The wrist of a robot arm turns on a worm gear. This body holds the gear and joins it to the forearm's tube.

Origin on the output axis at the front face; z forward; mm.

- Output bearing: outer ring 95 × 15, its rear face at z −3, eight M4 on 83. The inner ring, race 66, turns.
- Worm wheel: pitch diameter 62.5, centred at z −83, fitted from behind.
- Worm along x at y 42, z −83, from x −100 to 50; a 26 × 8 bearing at each end. Motor (at −100) and end cap have 36 square flanges, four M3 on 28 square. Thrust 1.1 kN.
- Forearm tube: 60.0 to 60.2 outside, along x at y 30, z −34, entering 50 from x −100.
- Rear cover at z −104, drilled to suit.
- Load: 34 N m about the axis, with 180 N.
- Grease inside, abrasive dust outside. Three a year.

Bearing, worm and tube must stay true to each other, so one block of 6061-T6 holds all three, milled in five set-ups.

The tube and the motor lie side by side, one behind the other along the axis. The tube's socket ends at z −64.2 and the worm's seats begin at −70, which leaves 5.8 mm between them. That explains the 104 mm depth.

- An 80 mm chamber from behind passes the wheel and leaves an 18 mm front wall. The bearing's M4 threads end blind in it, so grease stays in.
- The bearing sits in a 3 mm recess; a shallow relief frees its inner ring.
- The worm's 26 mm seats are bored from both ends.
- The socket is 60.4 mm, so even the largest tube has 0.1 mm of adhesive all round. Two M5 cross screws back up the bond. Behind the rounded mouth, the outer wall beside the socket is 3.8 mm; 3.4 mm remain to the motor's nearest thread.

The model, in build123d:

```python
"""Wrist housing."""

import math
from types import SimpleNamespace
from build123d import *

PITCH = {2.5: 0.45, 3: 0.5, 4: 0.7, 5: 0.8, 6: 1, 8: 1.25, 10: 1.5, 12: 1.75, 16: 1.5, 20: 1.5, 24: 1.5}
CLEAR = {2.5: 2.9, 3: 3.4, 4: 4.5, 5: 5.5, 6: 6.6, 8: 9, 10: 11, 12: 12.5}
BEARINGS = {"7000": (10, 15.1, 26, 8), "30203": (17, 26, 40, 13.25), "32005": (25, 33, 47, 15), "6003": (17, 24, 35, 10),
            "6205": (25, 35, 52, 15), "6006": (30, 42, 55, 13), "6207": (35, 46, 72, 17), "32914": (70, 82, 100, 20)}
RING_PLAY = 0.1  # round a bearing or a cover that is bolted down
DOWEL_FIT = 0.02  # a dowel's hole is reamed so much under where it is pressed in, and so much over where it slides
ARM_TUBE_D = 60
SOCKET = 50
TUBE_SCREWS = (22, 42)
SOCKET_D = ARM_TUBE_D + 0.4  # drawn tube to EN 754-7 is 0.2 over at most, which still leaves a bond line
COVER_T = 10
BEARING_SINK = 3
PILOT = 3
SHIM_T = 1.5
PORT_Z = -COVER_T - PILOT  # the end of the cover's outer spigot, and of the hub
BIG = SimpleNamespace(name="Large", module=3.15, teeth=40, worm_d=34, reach=80, depth=70, worm_z=-38, wall=20, chamber=135, face=30,
                      hub_l=32, ends=(-76, 76), bearing="32005", tail="6006", bronze="aluminium bronze",
                      outline=[(-76, -76, 45), (76, -76, 45), (76, 110, 2), (-76, 110, 2)], cover_m=5,
                      cover_holes=[(-38, -66), (38, -66), (-40, 103), (40, 103)],
                      ring=(57, 94, 140, 26), ring_m=8, circles=(70, 120), holes=6, seal=(85, 100, 9), carrier=(150, 13), seat=40,
                      dowel_l=24, flange=60, flange_m=5, flange_bolts=46, motor_d=52, shaft_d=14, tube=None, grams=(2400, 2200, 900),
                      shrink=0.06, key=(5, 5, 32), crank=8)
MID = SimpleNamespace(name="Elbow", module=2.5, teeth=40, worm_d=28, reach=64, depth=112, worm_z=-88, wall=18, chamber=108, face=25,
                      hub_l=27, ends=(100, -62), bearing="30203", tail="6205", bronze="phosphor bronze",
                      outline=[(-62, -62, 30), (42, -62, 20), (100, 25, 10), (100, 98, 2), (-62, 98, 8)], cover_m=5,
                      cover_holes=[(-45, -45), (42, -45), (-52, 36), (85, 30)],
                      ring=(40, 76, 112, 22), ring_m=6, circles=(56, 97), holes=6, seal=(68, 80, 8), carrier=(124, 11), seat=30,
                      dowel_l=20, flange=46, flange_m=4, flange_bolts=36, motor_d=42, shaft_d=10, tube=(64, -34), grams=(1400, 1150, 550),
                      shrink=0.05, key=(3, 3, 28), crank=6)
SMALL = SimpleNamespace(name="Wrist", module=1.25, teeth=50, worm_d=21.5, reach=42, depth=104, worm_z=-83, wall=18, chamber=80, face=14,
                        hub_l=21, ends=(-100, 50), bearing="7000", tail="6003", bronze="phosphor bronze",
                        outline=[(-100, -6, 6), (-38, -50, 20), (50, -50, 30), (50, 64, 4), (-100, 64, 2)], cover_m=4,
                        cover_holes=[(-36, -34), (34, -34), (43, 20), (-88, 12)],
                        ring=(35, 66, 95, 15), ring_m=4, circles=(45, 83), holes=8, seal=(55, 68, 8), carrier=(103, 9), seat=20,
                        dowel_l=16, flange=36, flange_m=3, flange_bolts=28, motor_d=32, shaft_d=6, tube=(30, -34), grams=(620, 280, 210),
                        shrink=0.04, key=None, crank=None)
for size in (BIG, MID, SMALL):
    size.ring_top = size.ring[3] - BEARING_SINK
    size.link_z = size.ring_top + size.carrier[1] + 1
    size.hub_end = size.worm_z - size.hub_l / 2
    size.tail_top = size.hub_end - SHIM_T
    size.tail_end = size.tail_top - BEARINGS[size.tail][3]
    size.nose = PORT_Z - size.depth
MOUNT_BOLTS = [(-57, -55), (57, -55), (-63, 42), (63, 42)]
MOUNT_DOWELS, MOUNT_DOWEL, DOWEL_DEPTH = [(-66, -38), (66, -38)], (8, 32), 10
SUB = Mode.SUBTRACT
UP = (0, 0, 1)


def spots(side, level, points):
    """Places on the face that looks along `side`; points are (y, z), (x, z) or (x, y)."""
    axis = "XYZ".index(side[1])
    normal = [int(side[0] + "1") * (k == axis) for k in range(3)]
    along = (0, 1, 0) if axis == 0 else (1, 0, 0)
    return [Location(Plane((*p[:axis], level, *p[axis:]), along, normal)) for p in points]


def polar(r, angle, at=(0, 0)):
    return at[0] + r * math.cos(math.radians(angle)), at[1] + r * math.sin(math.radians(angle))


def circle_of(d, count, start=0, at=(0, 0)):
    return [polar(d / 2, start + 360 * k / count, at) for k in range(count)]


def square_of(w, h=None, at=(0, 0)):
    return [(at[0] + s * w / 2, at[1] + t * (h or w) / 2) for s in (-1, 1) for t in (-1, 1)]


def drill(places, d, depth, lead_in=0):
    with Locations(*places):
        Cylinder(d / 2, depth, align=(Align.CENTER, Align.CENTER, Align.MAX), mode=SUB)
        if lead_in:
            Cone(d / 2 - lead_in, d / 2 + lead_in, 2 * lead_in, align=(Align.CENTER, Align.CENTER, Align.MAX), mode=SUB)


def tap(places, m, depth):
    """A blind thread, and the core hole that runs on past it."""
    drill(places, m, depth)
    drill(places, round(m - PITCH[m] + 0.01, 1), depth + 2.5 * PITCH[m])


def prism(outline, z0, z1, mode=Mode.ADD):
    extrude(outline.moved(Location((0, 0, z0))), z1 - z0, dir=UP, mode=mode)


def rounded(corners, radius=0):
    """A face through corners (x, y) or (x, y, radius), each rounded."""
    ends = []
    for before, here, after in zip(corners[-1:] + corners[:-1], corners, corners[1:] + corners[:1]):
        p, r = Vector(*here[:2]), here[2] if len(here) > 2 else radius
        a, b = (Vector(*before[:2]) - p).normalized(), (Vector(*after[:2]) - p).normalized()
        half = math.acos(max(-1, min(1, a.dot(b)))) / 2
        ends.append((p + a * (r / math.tan(half)), p + (a + b).normalized() * (r / math.sin(half) - r), p + b * (r / math.tan(half)))
                    if r else (p,))
    edges = [Edge.make_three_point_arc(*e) for e in ends if len(e) == 3]
    edges += [Edge.make_line(e[-1], f[0]) for e, f in zip(ends, ends[1:] + ends[:1]) if (e[-1] - f[0]).length > 1e-6]
    return Face(Wire(edges))


def outward(j, x):
    """The side of a joint's housing on which the worm's end at x lies."""
    return "+X" if x == max(j.ends) else "-X"


def in_socket(mouth, depths, across):
    return [(mouth - math.copysign(depth, mouth), across) for depth in depths]


j = SMALL

with BuildPart() as part:
    prism(rounded(j.outline), -j.depth, 0)
    drill(spots("-Z", -j.depth, [(0, 0)]), j.chamber, j.depth - j.wall, 0.5)
    drill(spots("+Z", 0, [(0, 0)]), j.ring[2] + RING_PLAY, BEARING_SINK, 0.5)
    drill(spots("+Z", 0, [(0, 0)]), j.ring[0] + 4, j.wall)
    drill(spots("+Z", -BEARING_SINK, [(0, 0)]), j.ring[1] + 3, 1)  # the inner ring runs free
    if j.circles[1] + j.ring_m < j.chamber:
        drill(spots("+Z", 0, circle_of(j.circles[1], j.holes)), j.ring_m, j.wall)
    else:
        tap(spots("+Z", -BEARING_SINK, circle_of(j.circles[1], j.holes)), j.ring_m, 11.5)
    tap(spots("-Z", -j.depth, j.cover_holes), j.cover_m, 2.25 * j.cover_m + 2)
    for x in j.ends:
        drill(spots(outward(j, x), x, [(j.reach, j.worm_z)]), BEARINGS[j.bearing][2], abs(j.ends[1] - j.ends[0]) / 2, 0.5)
        tap(spots(outward(j, x), x, square_of(j.flange_bolts, at=(j.reach, j.worm_z))), j.flange_m, 2 * j.flange_m + 2)
    if j.tube:
        top = max(p[1] for p in j.outline)
        drill(spots(outward(j, j.ends[0]), j.ends[0], [j.tube]), SOCKET_D, SOCKET, 0.5)
        drill(spots("+Y", top, in_socket(j.ends[0], TUBE_SCREWS, j.tube[1])), CLEAR[5], top - j.tube[0])
        tap(spots("+Y", j.tube[0], in_socket(j.ends[0], TUBE_SCREWS, j.tube[1])), 5, ARM_TUBE_D / 2 + 8)
    else:
        tap(spots("-Z", -j.depth, MOUNT_BOLTS), 8, 19)
        drill(spots("-Z", -j.depth, MOUNT_DOWELS), MOUNT_DOWEL[0] - DOWEL_FIT, DOWEL_DEPTH + 2)

result = part.part
```
